Below the top blade row of a turbomolecular pump stands a disc of fixed vanes, which lets gas molecules down and hinders their return. The rotor is one piece, so the disc comes as two equal halves, pushed in from the sides. Design one half. Heights start at the face it rests on.

- Spacer rings, 207 mm bore, clamp it between faces at 0 and 10 mm with 30 kN. The upper ring's lip, 230 mm bore, reaches 2 mm down round it.
- Rotor blades, 204 mm across, end at 11.2 mm above and begin at -1.2 mm below. The hub between them is 85 mm across.
- The rotor turns anticlockwise seen from above, its blades leading with their upper edge. It can lift by 0.4 mm.
- This stage serves flow more than compression, so it should be open.
- Vacuum, process gas, 80 °C bake; washable.
- 800 halves a year.

Vanes folded from sheet do not work here. A 10 mm high vane at 46° is 10 / sin 46° = 13.9 mm wide, but at the root 24 vanes stand only 2π x 47 / 24 = 12.3 mm apart. The disc is therefore turned from 6061-T6, its vanes are milled, and a wire cuts it into a pair.

Each half has twelve vanes, 1.2 mm thick, leaning against the rotor's blades. They twist from 46° at the root to 24° at the outer rim. Seen from above, a vane covers 11.3 mm of its 12.3 mm at the root. They do not overlap, which keeps the stage open and lets the straight cut pass between two of them. The halves stand 0.3 mm apart.

A 3 mm inner rim ties the vanes' ends together and clears the hub by 1.5 mm. The outer rim, 229.6 mm across, has 0.2 mm play on the radius in the lip. It carries 30,000 / (π x (114.6² - 103.8²)) = 4.0 MPa.

The part in build123d (millimetres):

```python
"""Upper stator."""

from collections import namedtuple
from math import cos, degrees, radians, sin
from build123d import *

THROAT_R = 103.5
Row = namedtuple("Row", "h root n steep flat t fillet", defaults=[0])
UPPER_VANES = Row(10, 47, 24, 46, 24, 1.2)
STATOR_R, INNER_RIM, SPLIT = 114.8, 3, 0.15


def above(z):
    return Plane.XY.offset(z)


def blade(row, tip, hand, taper=1):
    """A twisted blade along x, hanging from z = 0. Rotor blades (hand 1) lead with their upper edge."""
    def flank(lead, side):
        """One side of the upper or lower edge: its foot in the hub, the fillet's corner and end, and its tip."""
        y0, y1 = [(lead * row.h * cos(radians(a)) + side * t) / sin(radians(a)) / 2 for a, t in ((row.steep, row.t), (row.flat, taper * row.t))]
        corner, end = Vector(((row.root - 0.1) ** 2 - y0 ** 2) ** 0.5, y0), Vector(tip + 0.5, y1)
        foot = corner.rotate(Axis.Z, side * degrees(row.fillet / sin(radians(row.steep)) / row.root))
        return foot, corner, corner + (end - corner).normalized() * row.fillet, end
    with BuildPart() as piece:
        for z, lead in ((-row.h, -hand), (0, hand)):
            back, front = flank(lead, -1), flank(lead, 1)
            with BuildSketch(above(z)):
                with BuildLine():
                    Polyline(back[2], back[3], front[3], front[2])
                    Line(front[0], back[0])
                    if row.fillet:
                        Bezier(*back[:3], weights=[1, 0.7, 1])
                        Bezier(*front[2::-1], weights=[1, 0.7, 1])
                make_face()
        loft(ruled=True)
        Cylinder(tip, 4 * row.h, rotation=(0, 0, 180), mode=Mode.INTERSECT)
    return piece.part


row = UPPER_VANES

vane, pitch = blade(row, THROAT_R + 1, -1), 360 / row.n
with BuildPart() as half:
    with BuildSketch():
        Circle(STATOR_R)
        Circle(THROAT_R, mode=Mode.SUBTRACT)
        Circle(row.root)
        Circle(row.root - INNER_RIM, mode=Mode.SUBTRACT)
    extrude(amount=row.h)
    with Locations((0, 0, row.h)), PolarLocations(0, row.n // 2, pitch / 2, 180):
        add(vane)
    split(bisect_by=Plane.XZ.offset(-SPLIT), keep=Keep.BOTTOM)

result = half.part
```
